A camera ball tilts on this shaft, which a frameless motor turns directly. Distances are in mm back from the face where the motor's bell seats.
- Bell web: 0.8 thick, bore 15. In front of it the camera frame, also with a 15 mm bore. Four M2 screws come through both on a 16 mm square, and a 2 mm dowel sits at radius 11.3, 22.5 degrees from one screw.
- Windings begin at 2.5, out to 25.4 across.
- Two bearings, bore 10, inner rings 11.3 across: 2.5 to 6.5 and 10.3 to 14.3, with a spacer between.
- An M9 x 0.5 nut, 2.3 thick, clamps them from the back.
- A four-wire lead runs through the middle; its plug, 5 x 1.1, must pass.
- Loads: in a hard landing 25 N across the axis, or 50 N along it with the gimbal rolled on its side; 0.05 N m of torque.
- Made 500 times a year.

If the camera frame were held by the tail nut, every knock would work on that thread. Here the frame and bell are screwed to a flange in one piece with the journal, and the nut sees only clamping and thrust.

The windings leave 2.5 mm behind the bell. A flange 2.2 mm thick clears them by 0.3 mm and still gives an M2 screw five threads. It is 27.4 mm across, to surround the screws.

A 14.97 mm pilot stands 1.6 mm forward: half centres the bell and half the camera frame, so both follow the same diameter.

The bore is 6.5 mm with chamfered ends, and a finished lead goes through, plug first. With a 9.99 mm journal that leaves a 1.75 mm wall, ample for these loads. The thread runs 1 mm in under the rear bearing, so the nut always meets the ring first.

All diameters are turned from 7075-T6 bar; the flange is then drilled and tapped.

CAD program (CadQuery, mm):

```python
"""Motor shaft. z runs forward along the axis, toward the camera frame; the face where the bell seats is at z = 9.9."""

import math
import cadquery as cq

M2 = 2
PIN_HOLE = 2.03
EDGE = 0.2  # break at the seams
LEAD = 0.3  # lead-in of seats and spigots
GAP = 0.3
BELL_FACE = 10.7
BELL_FLOOR = 9.9
PILOT_R = 7.5
PILOT_H = 0.8
PILOT_PLAY = 0.015
BELL_SQUARE = 16
DOWEL_ANGLE = 67.5
BEARING_RI = 5
RACE_R = 5.65
JOURNAL_R = BEARING_RI - 0.005  # the inner rings slide on
FLANGE_T = 4.4
SHAFT_BORE, SHAFT_FLANGE_R, SHAFT_FLANGE_T = 3.25, 13.7, 2.2  # a plug passes the bore
TAIL_D = 9
TAIL_RUN_OUT = 1
MAGNET_T = 2
SHAFT_END = BELL_FACE + PILOT_H
SHAFT_FLANGE = BELL_FLOOR - SHAFT_FLANGE_T
NUT_T = GAP + MAGNET_T
PITCH_STACK = (-FLANGE_T, SHAFT_FLANGE - GAP)


def polar(r, angle):
    return r * math.cos(math.radians(angle)), r * math.sin(math.radians(angle))


DOWEL = polar(BELL_SQUARE / math.sqrt(2), DOWEL_ANGLE)


def spindle(stack):
    """From the tail: the nut's thread, the journal of both bearings, and the shoulder for the front one."""
    (rear, front), r = stack, TAIL_D / 2 - 0.01
    tail, step = rear - NUT_T, rear + TAIL_RUN_OUT
    return [(r - LEAD, tail), (r, tail + LEAD), (r, step), (JOURNAL_R - LEAD, step), (JOURNAL_R, step + LEAD), (JOURNAL_R, front), (RACE_R, front), (RACE_R, front + GAP)]


SHAFT_RIM = [(SHAFT_FLANGE_R - EDGE, SHAFT_FLANGE), (SHAFT_FLANGE_R, SHAFT_FLANGE + EDGE)]
SHAFT_PILOT = [(PILOT_R - PILOT_PLAY - LEAD, SHAFT_END), (PILOT_R - PILOT_PLAY, SHAFT_END - LEAD), (PILOT_R - PILOT_PLAY, BELL_FLOOR), (SHAFT_FLANGE_R - EDGE, BELL_FLOOR), (SHAFT_FLANGE_R, BELL_FLOOR - EDGE)]
stack = PITCH_STACK

tail = stack[0] - NUT_T
inside = [(SHAFT_BORE + LEAD, SHAFT_END), (SHAFT_BORE, SHAFT_END - LEAD), (SHAFT_BORE, tail + LEAD), (SHAFT_BORE + LEAD, tail)]

shaft = (
    cq.Workplane("XZ")
    .polyline(spindle(stack) + SHAFT_RIM + SHAFT_PILOT[::-1] + inside)
    .close()
    .revolve(360, (0, 0), (0, 1))
)
bell_holes = (
    cq.Workplane("XY", origin=(0, 0, BELL_FLOOR))
    .rarray(BELL_SQUARE, BELL_SQUARE, 2, 2)
    .circle(M2 / 2)
    .extrude(-SHAFT_FLANGE_T)
)
dowel_hole = (
    cq.Workplane("XY", origin=(0, 0, BELL_FLOOR))
    .center(*DOWEL)
    .circle(PIN_HOLE / 2)
    .extrude(-SHAFT_FLANGE_T)
)

result = shaft.cut(bell_holes).cut(dowel_hole)
```
